In a robot's wrist, bevel gears sit in flanged sleeves that are screwed into aluminium housings. The play between the teeth is set at assembly by how deep each sleeve goes in. This part sets that depth.

What it has to fit:
- Sleeve neck 50 mm across; flange 72 mm across, in a 73 mm recess.
- Four M5 screws on a 61 mm circle, at 45° to the main axes.
- Two M5 jacking screws in the flange, on the same circle and midway between the others, push the sleeve out for repair. They must not dig into the housing.
- Nominal gap under the flange 0.5 mm, to be varied by measure.
- The gears are 1 to 1 at right angles, with 20° teeth.
- Oil mist and sealant around it.

Three are used in each robot, 3,000 a year.

The part is a flat ring of shim stock, nominally 0.5 mm thick. Its thickness is picked for each gear after the play has been measured.

Moving one gear along its axis changes the play by 2 × tan 20° × sin 45° ≈ 0.5 of the movement. A step of 0.1 mm in the shim therefore shifts the play by 0.05 mm, fine enough to set it.

The ring is 72 mm outside, so it backs the whole flange and still drops into the recess. The bore is 50.4 mm, which slips over the neck. Four 5.5 mm holes pass the screws.

There are no holes where the jacking screws come through. They press on the shim, which spreads the force over the soft aluminium.

Stainless 304 is sold as rolled shim stock in close thickness steps and doesn't rust under the sealant. Laser cutting makes every thickness from one drawing without a tool.

The model, in FreeCAD:

```python
"""Small shim."""

import math

import FreeCAD as App
import Part
from FreeCAD import Vector

CLEAR = {5: 5.5}


def polar(r, angle):
    return r * math.cos(math.radians(angle)), r * math.sin(math.radians(angle))


def ring(circle, count):
    """A bolt circle that straddles its plane's X axis."""
    return tuple(polar(circle / 2, (k + 0.5) * 360 / count) for k in range(count))


CARTRIDGE_D = 50
SHIM = 0.5  # the thickness is picked for the backlash


def make_small_shim():
    blank = Part.makeCylinder((CARTRIDGE_D + 22) / 2, SHIM)
    holes = [Part.makeCylinder((CARTRIDGE_D + 0.4) / 2, SHIM + 2, Vector(0, 0, -1))]
    for x, y in ring(CARTRIDGE_D + 11, 4):
        holes.append(Part.makeCylinder(CLEAR[5] / 2, SHIM + 2, Vector(x, y, -1)))
    return blank.cut(holes)


result = make_small_shim()
Part.show(result)
```
